At the shoulder of a robot arm, a joint housing 148 mm across must carry the upper arm, a 6061-T6 tube 106 mm outside with a 3.5 mm wall. This part joins them. All lengths run from the middle of the seam with the housing: the tube starts at 37 mm. The housing's flange has 20 radial pockets with flanks at 30° to its face, and a spigot 109.9 mm across that stands 2 mm past the seam's middle. The face lies 0.5 mm past that middle, and the pockets are 2 mm deep; one of them, 2.5 mm deep and 2.9 mm wider, takes a key tooth that sets the arm's angle. A clamp 12 mm wide and 145 mm across grips 30° cones that start at 122 mm, and a rubber band over it ends at 8.2 mm. Wires run through the middle. The joint's brake slips at 475 N m, which the part must pass on in bending; make 1,500 a year, for hands to touch.

The tube is 6061-T6, so this ring is too, and the two are welded. It is turned from a short ring, and only the teeth are milled.

From the seam outward it has the toothed face with a 110 mm recess for the spigot, the clamp's cone and neck, and a 145 mm seat for the band. A short land at 148 mm continues the housing's line. Then the outside falls at 50° to the axis to 106 mm, with radii of 4 and 8 mm.

The weld stands 3 mm past the radius at the foot of that slope, on a plain cylinder, where a laser can reach all round and the seam can be dressed flush. A spigot reaches 4 mm into the tube with 0.15 mm of play a side; it centres the tube and backs the weld. There, 475 N m gives 475,000 / 28,000 = 17 MPa, which even softened 6061 carries easily.

The bore of 94.7 mm leaves the wires free, and the edge beside the band has a 0.3 mm chamfer.

The part in CadQuery (millimetres):

```python
"""Upper arm flare."""

import math
import cadquery as cq

LEAD_IN = 0.5
EDGE_BREAK = 0.3  # on the edge beside the band, where a hand meets it
FLANK = math.tan(math.radians(30))  # coupling teeth and clamp vee
POCKET_FACE, TOOTH_ROOT, SPIGOT_TOP, RECESS_FLOOR = 0.5, 0.8, 2, 2.5  # from the clamp's middle
TIP_GAP, KEY_EXTRA = 0.5, 0.5  # under each tooth; the key tooth's pocket is this much deeper

# skin
skin_r = 74
band = 1.5
# coupling
clamp = 6  # half its width
vee_r, vee_tip, neck_r = 61, 2.6, 57.3
pilot_r, mouth_r = 55, 51
neck_root = 1  # radius where a neck meets its shoulder
teeth, pocket = 20, 2
slide_width = 2  # sliding ring's step
shoulder = clamp + 1
clamp_r = skin_r - band
band_end = clamp + 0.4 + slide_width
vee_root = vee_tip + (vee_r - neck_r) * FLANK
tooth_tip = POCKET_FACE - pocket + TIP_GAP

UPPER_TUBE_R = 53
TUBE_WALL = 3.5
FLARE_ANGLE, FLARE_LAND = 50, 4
TUBE_STUB, TUBE_SPIGOT, TUBE_PLAY = 6, 4, 0.15  # from the flare to the weld, and the spigot that backs it

flare_top = band_end + FLARE_LAND
flare_foot = flare_top + max((skin_r - UPPER_TUBE_R) / math.tan(math.radians(FLARE_ANGLE)), 6)
weld = math.ceil(flare_foot + TUBE_STUB)
spigot = UPPER_TUBE_R - TUBE_WALL - TUBE_PLAY
spigot_end = weld + TUBE_SPIGOT
bore = spigot - 2


def circle_at(r, z):
    """Picks the circular edge of radius r at height z."""
    return lambda e: abs(e.radius() - r) < 1e-3 and abs(e.Center().z - z) < 1e-3


# From the mouth over the toothed flange and the band's seat, down the flare to the weld, and back inside.
profile = [
    (mouth_r, RECESS_FLOOR),
    (pilot_r, RECESS_FLOOR),
    (pilot_r, TOOTH_ROOT),
    (vee_r, TOOTH_ROOT),
    (vee_r, vee_tip),
    (neck_r, vee_root),
    (neck_r, shoulder),
    (clamp_r, shoulder),
    (clamp_r, band_end),
    (skin_r, band_end),
    (skin_r, flare_top),
    (UPPER_TUBE_R, flare_foot),
    (UPPER_TUBE_R, weld),
    (spigot, weld),
    (spigot, spigot_end),
    (bore, spigot_end),
    (bore, band_end + 2 + abs(bore - mouth_r)),
    (mouth_r, band_end + 2),
]

flare = (
    cq.Workplane("XZ")
    .polyline(profile)
    .close()
    .revolve(360, (0, 0, 0), (0, 1, 0))
    .edges("%CIRCLE").filter(circle_at(neck_r, shoulder)).fillet(neck_root)
    .edges("%CIRCLE").filter(circle_at(skin_r, flare_top)).fillet(4)
    .edges("%CIRCLE").filter(circle_at(UPPER_TUBE_R, flare_foot)).fillet(8)
    .edges("%CIRCLE").filter(circle_at(skin_r, band_end)).chamfer(EDGE_BREAK)
    .edges("%CIRCLE").filter(circle_at(spigot, spigot_end)).chamfer(LEAD_IN)
    .edges("%CIRCLE").filter(circle_at(bore, spigot_end)).chamfer(LEAD_IN)
)

# Radial wedges with 30 degree flanks, cut short to the teeth
tooth_ring = (
    cq.Workplane("XY", origin=(0, 0, tooth_tip))
    .circle(vee_r)
    .circle(pilot_r)
    .extrude(TOOTH_ROOT - tooth_tip)
)
for k in range(teeth):
    floor = POCKET_FACE - pocket - KEY_EXTRA * (k == 0)
    top = SPIGOT_TOP + 0.05
    half = (top - floor) / FLANK
    wedge = (
        cq.Workplane("YZ", origin=(mouth_r - 2, 0, 0))
        .polyline([(0, floor), (half, top), (-half, top)])
        .close()
        .extrude(vee_r - mouth_r + 3)
        .rotate((0, 0, 0), (0, 0, 1), 360 * k / teeth)
    )
    flare = flare.union(tooth_ring.intersect(wedge))

result = flare
```
